We need the frame that finishes the rear mouth of a drone's battery tunnel and gives the pack's two catches something to hook behind. Measure from the tunnel's end face and the pack's centre line.

The body, in flame-retardant PC-ABS, ends 52.5 mm high, 55.2 wide at the bottom and 57 at the top. The tunnel's walls are 1.4 thick there. The centre line lies 24.5 above its lower edge. The top cover's lip and gasket land 3.5 below the upper edge. The gasket runs 1.7 to 2.9 in from the cover's outline, which ends 5 outside the end face with its corners cut by 3. The pack is 45 square with 3.7 corners. A rib 3.2 wide stands 3.2 out of its right side, 7.8 above centre.

Each catch is 10 tall, at mid-height on either side. Its groove is 2.2 wide and starts 5.4 outside the end face; the hook behind it reaches 24.1 from centre. Allow 21 N of pull from the pack. The frame stays on for good. 2,000 a year.

The hooks need a lip that reaches inward. On the body that lip would trap the core of the tunnel, so this is its own moulding, in the body's PC-ABS V0 so that the two weld together.

The frame is 5 mm deep. Its front web is 1.5 thick, which leaves 0.4 of play in front and 0.3 behind in the catch's 2.2 groove. The opening is 45.6 square, 0.3 clear of the pack on each side, and flares to 46.4 at the front as a lead-in. Each hook then overlaps the web by 24.1 − 22.8 = 1.3 mm. A notch on the right passes the pack's rib with 0.4 to spare over its height, and stops a pack that is turned over.

Inside the top edge the rim is set down 3.5 to carry the cover's lip and gasket across. The ledge runs on into both side walls, 54.1 wide at the tunnel's end, and follows the slanted corners. A plain ledge 51 wide would leave a hole up to 1.6 wide and 3 long under the gasket on each side, where water could pass from the tunnel into the space under the cover. Four tongues reach 2.5 into the tunnel and locate the frame sideways for welding; the welding fixture sets its height. Each has a root that starts on the web's back face and joins it to the frame's wall up to the tunnel's end face. A tongue that started 0.5 behind the web without this root would overhang the sloping wall by 0.2, which traps the core. Further back, a slit 1.7 deep and at most 0.2 wide would part it from the wall, and the steel to form that would be too thin to last. With the roots everything draws along the tunnel, and a two-plate mould makes it.

The model, in CadQuery:

```python
"""Bezel. The frame round the tunnel's mouth; the battery's catches hook behind it.

Drawn in the aircraft's frame: the tunnel's end face is at y = -49 and the pack's centre line at x = 0, z = 116; +y runs into the tunnel, +x to the right and +z up.
"""

import math
import cadquery as cq

DRAFT = 1
WALL = 1.5
HALF_W, FRONT_Y, CORNER = 28.5, -54, 3
SEAM_Z = 91.5
ROOF_Z = 140.5
SHOULDER_Z = 144
MOUTH_Y = -49
BATTERY_Z = 116
BATTERY_W = 45
BATTERY_R = 3.7
RAIL_GAP = 0.3
KEYING_Z, KEYING_W, KEYING_H = 7.8, 3.2, 3.2  # a rib on one side lets the pack in one way round only


def tan(angle):
    return math.tan(math.radians(angle))


def both_sides(points):
    """A closed outline from its right half, which runs upward."""
    return [*points, *((-x, y) for x, y in reversed(points))]


def oblong(w, h, x=0, y=0):
    return [(x + w / 2, y - h / 2), (x + w / 2, y + h / 2), (x - w / 2, y + h / 2), (x - w / 2, y - h / 2)]


def outline(y, points, r=0):
    """A wire through the points, in the upright plane at y, with its corners rounded."""
    wire = cq.Wire.makePolygon([cq.Vector(x, y, z) for x, z in points], close=True)
    return wire.fillet2D(r, wire.Vertices()) if r else wire


def skin(*wires):
    """A ruled loft through the wires."""
    return cq.Workplane(obj=cq.Solid.makeLoft(list(wires), True))


def pad(x, y, z, w, h, depth):
    """A block or pocket that runs along y from the point and narrows by its draft."""
    less = 2 * abs(depth) * tan(DRAFT)
    return skin(outline(y, oblong(w, h, x, z)), outline(y + depth, oblong(w - less, h - less, x, z)))


def lean(z):
    """How far the body's wall stands inside the shoulder at a height."""
    return (SHOULDER_Z - z) * tan(DRAFT)


def bezel_ring(y, inset_x, inset_z):
    return outline(y, both_sides([(HALF_W - lean(SEAM_Z) - inset_x, SEAM_Z + inset_z), (HALF_W - inset_x, SHOULDER_Z - inset_z)]))


bezel = skin(bezel_ring(FRONT_Y, CORNER, 0.09), bezel_ring(FRONT_Y + CORNER, 0.04, 0.04), bezel_ring(MOUTH_Y, 0, 0))
bezel = bezel.cut(skin(bezel_ring(FRONT_Y + WALL, 3.3, 1.45), bezel_ring(FRONT_Y + 3.4, 1.45, 1.42), bezel_ring(MOUTH_Y, 1.4, 1.39)))

# the top rim is set down to the roof's level, for the cover's lip and gasket; its ledge runs on into the side walls
bezel = bezel.union(
    skin(
        *(
            outline(y, oblong(w, 1.4 - 2 * (y - FRONT_Y - WALL) * tan(DRAFT), 0, ROOF_Z - 0.7))
            for y, w in ((FRONT_Y + WALL, 52), (FRONT_Y + 3.4, 55), (MOUTH_Y, 55))
        )
    )
)
w, front = HALF_W - WALL, FRONT_Y + WALL
bezel = bezel.cut(
    cq.Workplane("XY", origin=(0, 0, ROOF_Z))
    .polyline(both_sides([(w - 2.2, front), (w, front + 2.2), (w, MOUTH_Y)]))
    .close()
    .extrude(4)
)

opening = BATTERY_W + 2 * RAIL_GAP
bezel = bezel.cut(
    skin(
        *(
            outline(y, oblong(opening + lead, opening + lead, 0, BATTERY_Z), BATTERY_R)
            for y, lead in ((FRONT_Y, 0.8), (FRONT_Y + 0.4, 0), (FRONT_Y + WALL, 0))
        )
    )
)
keying_notch = pad(BATTERY_W / 2, FRONT_Y + CORNER, BATTERY_Z + KEYING_Z, 2 * (KEYING_H + 0.4), KEYING_W + 1.2, -CORNER)
bezel = bezel.cut(keying_notch)

for side in (-1, 1):
    for z in (BATTERY_Z - 17, BATTERY_Z + 17):  # tongues that locate it sideways
        bezel = bezel.union(pad(side * (HALF_W - lean(z) - 2.25), FRONT_Y + 2, z, 1.5, 5, 5.5))
        # the root starts on the web and joins the tongue to the wall, so that the core draws
        bezel = bezel.union(
            skin(
                *(
                    outline(y, oblong(w, h, side * (HALF_W - lean(z) - inset), z))
                    for y, w, h, inset in ((FRONT_Y + WALL, 1.3, 5.2, 2.45), (MOUTH_Y, 2.4, 5.05, 1.83))
                )
            )
        )

result = bezel
```
